Holds a ribbed globe still while satellites circle it. The datum is the orbit axis at table level, x to the rear.

- Globe: radius 48.5 mm, centre 108.5 mm up, about 30 g. Seven flat ribs, 8 mm wide and 2.8 mm thick, stand at 45 degree steps; the rear place is free for this part. A pole button, and a polar disc and three rings slotted for eight equal ribs, join them. Measured up from the globe's centre, the button (10 mm across flats) lies at 41 to 43.8 mm and the disc (39 mm across, slotted in to radius 10 mm) at -38.8 to -36 mm. The rings, 2.8 mm thick, have their middles at 0 and ±26 mm, with slots out to radius 47.66 and 40.46 mm.
- Satellites sweep 119 mm radius up to 100.4 mm high, and 98.3 mm radius up to 114.9 mm. Their arms turn on a hub under the globe and reach 58 mm high at the axis; beyond 22 mm radius arms and satellites stay above 44 mm.
- Base: 2.8 mm thick, ends at x = 80, slots 11.92 × 2.72 mm at x = 46 and 69.
- Deck: from 21.8 to 24.6 mm up, with a notch 2.72 mm wide from x = 37 to its edge at 40.
- Room to x = 170.
- Must not tip the model; removable by hand, no glue; 20,000 a year.

The free rib place lies in the same upright plane as the base slots, so rib, beam, upright and foot can be one flat piece. I laser-cut it from 2.8 mm plywood, with no joint from rib to foot.

The upright starts at x = 125, 6 mm outside the widest sweep, and is 20 mm wide. The beam's underside is at 119 mm, 4 mm above the small satellite. A haunch stiffens the corner where the sweep leaves room.

Behind the base the sole steps down 2.8 mm and stands on the table under the upright. The globe hangs over the middle of the base, so its weight cannot tip the model. Two 12 mm tabs press into the base. A nose in the deck's notch, some 20 mm higher, keeps the bracket upright.

The rib end has the same seats as the other seven for disc, button and rings. A single sheet stays soft sideways, which I accept because nothing pushes there in use.

The model, in FreeCAD:

```python
"""Globe bracket. Rear rib, beam, upright and sole in one piece, x outward from the axis and y up from the table. z = 0 is one face of the sheet; the axis runs through its middle, at z = PLY / 2. The satellites pass through it."""

import math

import FreeCAD as App
import Part
from FreeCAD import Vector

PLY = 2.8  # poplar sheet of a nominal 3, as sanded
SHEET = PLY  # as measured, in classes of 0.05: the slots' width and the tabs' length follow it, and no other fit does
GRIP = 0.08
SLOT = SHEET - GRIP
TAB_LEAD_IN = 0.5  # on the tabs
BASE_FLATS = 160
HOUSE = 68  # over the walls
WALL_HEIGHT = 19
FOOT_TAB = 12
DECK_Z = PLY + WALL_HEIGHT
DECK_OVERHANG = 6  # at the rear
UPRIGHT_AT, UPRIGHT_WIDTH = 125, 20  # outside the circle of the large satellite's wing
BEAM_Z, HAUNCH = 119, (27, 13)  # over the small satellite
SOLE_TOP, BRACKET_R = 13, 12
NOSE, NOSE_NOTCH, BRACKET_TABS_AT = 8, 3, (46, 69)  # its nose stands in the deck's rear edge, its tabs in the base
NOSE_AT = HOUSE / 2 + DECK_OVERHANG - NOSE_NOTCH
GLOBE_Z = 108.5
GLOBE_R = 48.5
RIB_WIDTH = 8
RIB_INNER_R = GLOBE_R - RIB_WIDTH
RIB_TIP, RIB_TIP_R = 3.75, 3  # from the axis; its lower end is rounded
PENDANT_R = 8
EQUATOR_SEAT = 47.7
LATITUDE_SEAT = 40.5
LATITUDE_Z = 26
POLAR_D, POLAR_SEAT, POLAR_TOP = 39, 10, -36
BUTTON_D, BUTTON_Z = 10, 41


def both_sides(half):
    return half + [(-x, y) for x, y in reversed(half)]


def tab(width, way, sheets=1):
    """The corners of a tab through so many sheets, up (1) or down (-1) from its root, with a lead-in."""
    length = sheets * SHEET
    return both_sides([(way * width / 2, 0), (way * width / 2, way * (length - TAB_LEAD_IN)), (way * (width / 2 - TAB_LEAD_IN), way * length)])


def plate(corners):
    """A piece of the sheet with these corners."""
    points = [Vector(x, y, 0) for x, y in corners]
    return Part.Face(Part.makePolygon(points + points[:1])).extrude(Vector(0, 0, PLY))


def block(x, y, width, height):
    """A rectangle of the sheet from its lower left corner."""
    return Part.makeBox(width, height, PLY, Vector(x, y, 0))


def rib():
    """A meridian, x outward from the axis and y up from the globe's centre."""
    outer_y = math.sqrt(GLOBE_R**2 - RIB_TIP**2)
    inner_y = math.sqrt(RIB_INNER_R**2 - RIB_TIP**2)
    outer_low, outer_high = Vector(RIB_TIP, -outer_y, 0), Vector(RIB_TIP, outer_y, 0)
    inner_low, inner_high = Vector(RIB_TIP, -inner_y, 0), Vector(RIB_TIP, inner_y, 0)
    outline = Part.Wire([
        Part.Arc(outer_low, Vector(GLOBE_R, 0, 0), outer_high).toShape(),
        Part.LineSegment(outer_high, inner_high).toShape(),
        Part.Arc(inner_high, Vector(RIB_INNER_R, 0, 0), inner_low).toShape(),
        Part.LineSegment(inner_low, outer_low).toShape(),
    ])
    ring = Part.Face(outline).extrude(Vector(0, 0, PLY))
    lower_end = min(ring.Edges, key=lambda e: e.CenterOfMass.y)
    ring = ring.makeFillet(RIB_TIP_R, [lower_end])

    pendant = Part.makeCylinder(PENDANT_R, PLY, Vector(0, RIB_INNER_R, 0))
    pendant = pendant.common(block(RIB_TIP, 0, GLOBE_R, GLOBE_R))
    foot = block(POLAR_SEAT, POLAR_TOP - PLY, POLAR_D / 2 - POLAR_SEAT, PLY)  # in the polar disc's slot
    body = ring.multiFuse([pendant, foot]).removeSplitter()

    for room in (
        block(0, POLAR_TOP - PLY, POLAR_SEAT, PLY),  # room for the polar disc's middle; at this rib width it cuts nothing
        block(0, BUTTON_Z + PLY / 2 - SLOT / 2, BUTTON_D / 2, SLOT),  # notch for the pole button
        block(LATITUDE_SEAT, LATITUDE_Z - PLY / 2, RIB_WIDTH, GLOBE_R),  # ledge for the ring that slides on from above
        block(EQUATOR_SEAT, PLY / 2 - GLOBE_R, RIB_WIDTH, GLOBE_R),  # and for the two from below
        block(LATITUDE_SEAT, PLY / 2 - LATITUDE_Z - GLOBE_R, RIB_WIDTH, GLOBE_R),
    ):
        body = body.cut(room)
    return body


back, top, deck_top, heel = UPRIGHT_AT + UPRIGHT_WIDTH, GLOBE_Z + LATITUDE_Z - PLY / 2, DECK_Z + PLY, BASE_FLATS / 2 + PLY
meridian = rib().translated(Vector(0, GLOBE_Z, 0))

bracket = plate([(NOSE_AT, PLY), (heel, PLY), (heel, 0), (back, 0), (back, top), (LATITUDE_SEAT, top), (LATITUDE_SEAT, BEAM_Z),
                 (UPRIGHT_AT - HAUNCH[0], BEAM_Z), (UPRIGHT_AT, BEAM_Z - HAUNCH[1]), (UPRIGHT_AT, SOLE_TOP),
                 (BRACKET_TABS_AT[1], SOLE_TOP), (NOSE_AT + NOSE, deck_top), (NOSE_AT, deck_top)])
rounded = [Vector(x, y, PLY / 2) for x, y in ((back, 0), (back, top), (UPRIGHT_AT, SOLE_TOP))]
bracket = bracket.makeFillet(BRACKET_R, [e for e in bracket.Edges if any(e.CenterOfMass.distanceToPoint(p) < 0.01 for p in rounded)])

tabs = [plate([(at + x, PLY + y) for x, y in tab(FOOT_TAB, -1)]) for at in BRACKET_TABS_AT]

result = bracket.multiFuse(tabs + [meridian]).removeSplitter()
Part.show(result)
```
